- Runs ahead of a piston's neck in a slotted air cylinder and parts the two strips that close the slot, at up to 1.5 m/s.
- Datum: bore axis (z 0) and the middle of the slider (x 0).
- Slot: 3.6 wide. The neck must not rub on its walls.
- Neck: 2.8 thick in the slot, its end face at x 30. It widens above into the head's floor, z 20.6 to 24.5, and below into the piston's tube. Above and below it are flat faces at z 24.5 and z 10. A 2.5 mm hole, 7.5 deep, enters the end face at z 22.3, in the head's floor.
- Strips: each has a smooth bead, 1.6 wide, facing the ramp. The lower bead's top falls from z 14.4 at x 57 to z 8.7 at x 30. The upper bead's underside rises from z 17.2 at x 60 to z 25.7 at x 30.
- The strips' pull pushes the ramp toward the neck.
- 4,000 a year.

The strips rub on this piece on every stroke, so it is acetal, which slides well. It is a flat blade, injection-moulded and parted along one flat side, so that no seam lies under the beads. Only round the peg does the parting step to the middle plane.

Its rounded tip, at x 51.8 and z 16.2, enters where the strips have barely begun to separate. From there the edges curve away at radii of 32 and 27.5 mm, close to the bends the strips take by themselves, so the beads are led round and not kinked.

At 3.2 mm the blade is wider than the neck and leaves 0.2 mm to each wall of the slot, where the neck has 0.4. The ramp therefore touches first and serves as the neck's wear bar.

Two arms, 1.1 mm thick, reach 7 mm back over the neck's flat faces and take the tipping. Since the strips press the ramp home, it needs little holding: a peg with three barbs, 2.6 mm over them, pushes into the 2.5 mm hole.

CAD program (CadQuery, mm):

```python
"""Strip ramp. A blade ahead of the neck that parts the two strips; their pull holds it against the neck."""

import cadquery as cq

NECK_X = 30  # half the neck's length: both strips are fully out of their grooves here
PISTON_FLAT_Z = 10
VOID_Z0 = 24.5
RAMP_T, RAMP_ARM_X, RAMP_ARM_T = 3.2, 23, 1.1  # wider than the neck, so it is the neck's wear bar too
PEG_D, PEG_TIGHT, PEG_L, PEG_Z = 2.5, 0.1, 6, 22.3
PEG_BARBS, PEG_ROOT_D = 3, 2.1

top, bottom = VOID_Z0 + RAMP_ARM_T, PISTON_FLAT_Z - RAMP_ARM_T
corners = [(RAMP_ARM_X, top, 0.4), (RAMP_ARM_X, VOID_Z0, 0.3), (NECK_X, VOID_Z0, 0), (NECK_X, PISTON_FLAT_Z, 0), (RAMP_ARM_X, PISTON_FLAT_Z, 0.3),
           (RAMP_ARM_X, bottom, 0.4), (37, bottom, 32), (53.6, 16, 1.5), (37.8, top, 27.5)]  # (x, z, radius)
blade = cq.Workplane("XZ").polyline([c[:2] for c in corners]).close().extrude(RAMP_T / 2, both=True)
for x, z, radius in corners:
    if radius:
        blade = blade.edges("|Y").edges(cq.selectors.NearestToPointSelector((x, 0, z))).fillet(radius)

pitch = PEG_L / PEG_BARBS
profile = [(NECK_X, PEG_Z)]
for k in range(PEG_BARBS):  # the barbed peg
    x = NECK_X - k * pitch
    profile += [
        (x, PEG_Z + (PEG_D + PEG_TIGHT) / 2),
        (x - pitch / 2, PEG_Z + (PEG_D + PEG_TIGHT) / 2),
        (x - pitch, PEG_Z + PEG_ROOT_D / 2),
    ]
profile.append((NECK_X - PEG_L, PEG_Z))
peg = cq.Workplane("XZ").polyline(profile).close().revolve(360, (0, PEG_Z), (1, PEG_Z))

result = blade.union(peg)
```
